- Needed: 3,000 a year, to clamp a pair of thrust bearings into their housing and to back a rubber end stop.
- Datums: the screw axis and the bearings' end face.
- Outer ring: 17 mm outside, 13.5 inside at its face. The inner ring, 9.5 across, turns and must stay free, as must the screw's 8 mm collar.
- Housing: its face lies 0.6 mm behind the bearing face. Four M2.5 threads sit ±9.2 across and ±5.6 up from the axis, tightened to 0.5 N m; the button heads are 4.7 across.
- End stop, on the other side: a urethane ring with a 16 mm foot that needs backing all round, and an 11.6 mm spigot, 1.8 long, held by 0.6 mm squeeze. Stop and bearings: 450 N.
- Room: a channel 24.2 wide, its floor 8.5 below the axis, open above. Each millimetre of thickness costs one of travel.
- Indoors, dry, greased.

Four M2.5 screws at 0.5 N m pull with about 1,000 N each (T/0.2d). The part stands on the bearing ring with 0.6 mm of air behind it, so this force bends it.

The ring bears mainly beside the screws, about 1.9 mm inside their line. The weakest section runs across the bore, 5.4 mm wide in all: 2,000 N x 1.9 / (5.4 x 3² / 6) gives about 470 MPa. Mild steel would yield, so I use quenched and tempered 42CrMo4, 3 mm thick. At 2 mm the stress would pass 1,000 MPa, too much for this steel as well.

A flat plate with five holes is laser cut, with no tool to pay for, then blackened.

- **Bore, 11 mm:** it clears the turning inner ring by 0.7 mm all round and grips the end stop's spigot.
- **Outline, 23.6 x 16.4 mm:** it backs the whole 16 mm foot and all four screw heads, and leaves 0.3 mm to the channel's walls and floor.
- **Screw holes:** 2.7 mm.

CAD program (OpenSCAD, mm):

```openscad
// Bearing retainer. x runs across, y up, and z away from the bearings, whose end face is z = 0.
// The origin lies 13.5 below the screw axis, which is at y = axis_z.

$fn = 96;

eps = 0.01;

axis_z = 13.5;
retainer_t = 3;
retainer_w = 23.6;
retainer_h = 16.4;
retainer_corner = 1.5;
retainer_clear = 2.7;
retainer_holes = [for (y = [-9.2, 9.2], z = [-5.6, 5.6]) [y, axis_z + z]];
bumper_hole = 11;

module rounded_rectangle(w, h, r) {
    offset(r = r)
        square([w - 2 * r, h - 2 * r], center = true);
}

module plate() {
    difference() {
        translate([0, axis_z, 0])
            linear_extrude(height = retainer_t)
                rounded_rectangle(retainer_w, retainer_h, retainer_corner);

        translate([0, axis_z, -eps])
            cylinder(d = bumper_hole, h = retainer_t + 2 * eps);

        for (p = retainer_holes)
            translate([p[0], p[1], -eps])
                cylinder(d = retainer_clear, h = retainer_t + 2 * eps);
    }
}

plate();
```
